A closed, greased gear arm reaches forward from a therapy machine's housing to its finger crank. Design the inner half; a flat cover closes it and will follow your outline and screws.

Datum: the first gear's axis, z = 0 on the face toward the housing, x along the arm.
- Collar at x 0: 30 mm pilot, 4 mm high; four M3 countersunk screws at 45 degrees on a 36 mm circle; a 3 mm dowel at x 18, standing out 3.5 mm. A 12 mm shaft comes through, in a sealed bearing 12 x 24 x 6 mm that lies 0.1 mm inside the pilot's end. The arm must keep its outer ring in and clear its inner ring, 15.8 mm across.
- Three gears at x 0, 44 and 88, each 46 mm over the tips and 6 mm wide.
- Sealed bearings 10 x 19 x 5 mm at x 44 and 88, their inner rings pressed on the gears' journals.

In the worst case a clenched finger puts 1.2 kN sideways on the last bearing and 15 N m about the first axis. Grease must not reach the patient. 600 a year.

Grease and alignment ask for one solid piece with pockets. It is a 140 x 52 mm slot shape, 13.5 mm thick, milled from 6061 plate.

Three 47.4 mm rooms, 7 mm deep, overlap so that the gears mesh, and clear their tips by 0.7 mm. That leaves a 2.3 mm rim. Bearing seats and rooms are cut from the same side, which keeps the last two gears' centres true; the collar's pilot is bored from the other side and must be lined up with them. The seats are 19.02 mm, so the outer rings slide and the shafts are not clamped endwise. A 16 mm relief lets the inner rings turn, and its closed floor, 0.9 mm thick, keeps grease in. At 1.2 kN a seat sees 13 MPa (1,200/(19 × 5)).

The pilot centres the arm on the collar, and the dowel stops it from turning. Without help from the screws, 15 N m is 830 N there, or 79 MPa on the hole's wall. The pilot's bore is 4.2 mm deep. At 4 mm, just the pilot's height, there would be nothing to spare: a pilot slightly too high would bottom and hold the arm off the collar's face. The extra 0.2 mm leaves 2.3 mm of floor round the throat. The throat is 20 mm wide, so this floor overlaps the bearing's outer ring by 2 mm and clears the inner one by 2.1 mm. The bearing can shift 0.3 mm before the floor stops it; the first gear has 0.5 mm of room on each side.

The cover's M3 threads and two dowel holes sit in the solid corners between the rooms.

The model, in OpenSCAD:

```openscad
// Arm body.

$fn = 96;
eps = 0.01;

CLEARANCE_3 = 3.4;  // ISO 273, medium
SINK = 2.24;  // ISO 10642 head over thread diameter
SPUR_M = 1;
SPUR_Z = 44;
SPUR_GAP = SPUR_M * SPUR_Z;
ARM_L = 2 * SPUR_GAP;
ARM_R = 26;
ARM_WALL = 6.5;
ARM_ROOM = 7;
ARM_T = ARM_WALL + ARM_ROOM;
ROOM_D = 47.4;
ARM_THROAT = 20;
ARM_SCREWS = [for (i = [1, 3], j = [-1, 1]) [SPUR_GAP * i / 2, j * 21]];
ARM_DOWELS = [[SPUR_GAP / 2, 15.5], [SPUR_GAP * 3 / 2, -15.5]];
BEARING_6800 = [10, 12.9, 19, 5];  // bore, inner ring, outside, width
SEAT_PLAY = 0.02;  // inner rings are pressed on; outer rings slide in H7 seats,
END_FLOAT = 0.2;   // and each shaft floats so far endwise
JOURNAL_L = BEARING_6800[3];
ARM_RELIEF = 16;
ARM_RELIEF_L = 0.5;
ARM_SEAT = BEARING_6800[2] + SEAT_PLAY;
ARM_SEAT_L = JOURNAL_L + END_FLOAT / 2;
COLLAR_PCD = 36;
COLLAR_PILOT = [30, 4];
PILOT_PLAY = 0.2;  // the bore is so much deeper than the pilot is high, so the arm seats on the collar's face
EDGE = 0.3;

function polar(r, angle) = [r * cos(angle), r * sin(angle)];

COLLAR_HOLES = [for (k = [0:3]) polar(COLLAR_PCD / 2, 45 + 90 * k)];
COLLAR_PIN = [COLLAR_PCD / 2, 0];
DOWEL_FIT = 3.03;  // a sliding fit on a 3 mm dowel
DOWEL_DEPTH = 5;
ARM_AXES = [for (k = [0:2]) [k * SPUR_GAP, 0]];

// Blind holes down the -z of each place, with an optional chamfer at the mouth.
module drilled(d, depth, places = [[0, 0]], z = 0, edge = 0) {
    for (p = places)
        translate([p[0], p[1], z]) {
            translate([0, 0, -depth])
                cylinder(d = d, h = depth + eps);
            if (edge > 0)
                translate([0, 0, -edge])
                    cylinder(r1 = d / 2, r2 = d / 2 + edge + eps, h = edge + eps);
        }
}

module countersunk(d, head_d, depth) {
    translate([0, 0, -depth - eps])
        cylinder(d = d, h = depth + 2 * eps);
    translate([0, 0, -head_d / 2])
        cylinder(r1 = 0, r2 = head_d / 2 + eps, h = head_d / 2 + eps);
}

module arm_outline() {
    hull()
        for (x = [0, ARM_L])
            translate([x, 0])
                circle(r = ARM_R);
}

module arm() {
    seats = [ARM_AXES[1], ARM_AXES[2]];
    difference() {
        linear_extrude(ARM_T)
            arm_outline();
        drilled(ROOM_D, ARM_ROOM, ARM_AXES, ARM_T);
        drilled(ARM_THROAT, ARM_WALL, [ARM_AXES[0]], ARM_WALL);
        rotate([180, 0, 0])
            drilled(COLLAR_PILOT[0], COLLAR_PILOT[1] + PILOT_PLAY, edge = EDGE);
        drilled(ARM_SEAT, ARM_SEAT_L, seats, ARM_WALL, EDGE);
        drilled(ARM_RELIEF, ARM_SEAT_L + ARM_RELIEF_L, seats, ARM_WALL);
        rotate([180, 0, 0])
            drilled(DOWEL_FIT, COLLAR_PILOT[1], [COLLAR_PIN]);
        for (p = COLLAR_HOLES)
            translate([p[0], p[1], ARM_WALL])
                countersunk(CLEARANCE_3, 3 * SINK, ARM_WALL);
        drilled(3, 8, ARM_SCREWS, ARM_T);
        drilled(3, DOWEL_DEPTH, ARM_DOWELS, ARM_T);
    }
}

arm();
```
